This piece joins one end of a pole-carried scanner's frame to its two legs. Take the middle of the end plate's foot as datum, with x toward the middle of the scanner. The foot is 6 mm thick in x and 30 mm wide in y, with two M3 threads, 6 deep, at y = ±4.5.

The legs are upright 6 mm rods with an M3 thread in the top, at x = 11.3 and y = ±54. Each can push up with 50 N and take 15 N sideways at its lower end, about 100 mm down.

The probe head's feet pass close underneath when raised, so nothing, screw heads included, may hang more than 1.5 mm below the legs' tops. Expect splashed water. We need four a year.

Three points in plan have to be joined: the plate's foot and two legs set 11.3 mm inboard. One flat arc, 125 mm in radius, runs through all of them without a joint. At four a year it is milled from aluminium 6061-T6, which also stands the water.

The arc is 11 mm wide and 5 mm thick. From the plate's edge to a leg is 39 mm, so 50 N gives 1,950 N mm on a section modulus of 11 x 5²/6 = 45.8 mm³, or 43 MPa. The 15 N, about 100 mm lower, can add 1,500 N mm and bring it to 75 MPa.

Each leg stands in a recess 6.2 mm wide and 1 mm deep, which keeps it in place while an M3 screw from above pulls it tight. Only that 1 mm of the bracket hangs below the leg's top. The two screws into the plate are countersunk from below, so the raised feet meet no heads.

CAD program (build123d, mm):

```python
"""Leg bracket. Zero is on its lower face, 5 under the middle of the end plate's foot; x points away from the scanner's middle, so the legs are at x = -11.3."""

import math
from build123d import *

CLEAR = {2: 2.4, 3: 3.4, 4: 4.5, 5: 5.5}
SUNK_HEAD = {2: (4.48, 1.3), 3: (6.72, 2), 4: (8.96, 2.5)}  # ISO 10642: head, key
LEG_D = 6
LEG_SEAT = 1
ARC_R, ARC_W, ARC_T, ARC_OUT, ARC_HALF, ARC_TIP_R = 125, 11, 5, 1, 58.5, 3
LEG_ANGLE = 25.6  # the legs stand wide enough for the raised feet to pass between them with the probe head tilted fully toward either leg
ARC_CENTRE = ARC_OUT - ARC_R
LEG_SPOTS = [(ARC_CENTRE + ARC_R * math.cos(math.radians(LEG_ANGLE)), s * ARC_R * math.sin(math.radians(LEG_ANGLE))) for s in (-1, 1)]
ARC_SCREWS = [(0, -4.5), (0, 4.5)]
PANEL_PLAY = 0.2
DOWN = (Align.CENTER, Align.CENTER, Align.MAX)


def at(origin, z_dir=(0, 0, 1), x_dir=None):
    return Location(Plane(origin, x_dir=x_dir, z_dir=z_dir))


def spots(points, z, up=1):
    """Hole mouths on the face at height z that looks up (1) or down (-1)."""
    return Locations(*[at((x, y, z), (0, 0, up)) for x, y in points])


def bore(d, depth, lead_in=0.0):
    Cylinder(d / 2, depth, align=DOWN, mode=Mode.SUBTRACT)
    if lead_in:
        Cone(d / 2, d / 2 + lead_in, lead_in, align=DOWN, mode=Mode.SUBTRACT)


def countersunk(size, depth):
    bore(CLEAR[size], depth, (SUNK_HEAD[size][0] - CLEAR[size]) / 2)


with BuildPart() as part:
    with BuildSketch() as arc:
        with Locations((ARC_CENTRE, 0)):
            Circle(ARC_R + ARC_W / 2)
            Circle(ARC_R - ARC_W / 2, mode=Mode.SUBTRACT)
        Rectangle(ARC_R, 2 * ARC_HALF, mode=Mode.INTERSECT)
        fillet([v for v in arc.vertices() if abs(v.Y) > ARC_HALF - 1], ARC_TIP_R)
    extrude(amount=ARC_T)
    with spots(LEG_SPOTS, 0, -1):
        CounterBoreHole(CLEAR[3] / 2, (LEG_D + PANEL_PLAY) / 2, LEG_SEAT)
    with spots(ARC_SCREWS, 0, -1):
        countersunk(3, ARC_T)

result = part.part
```
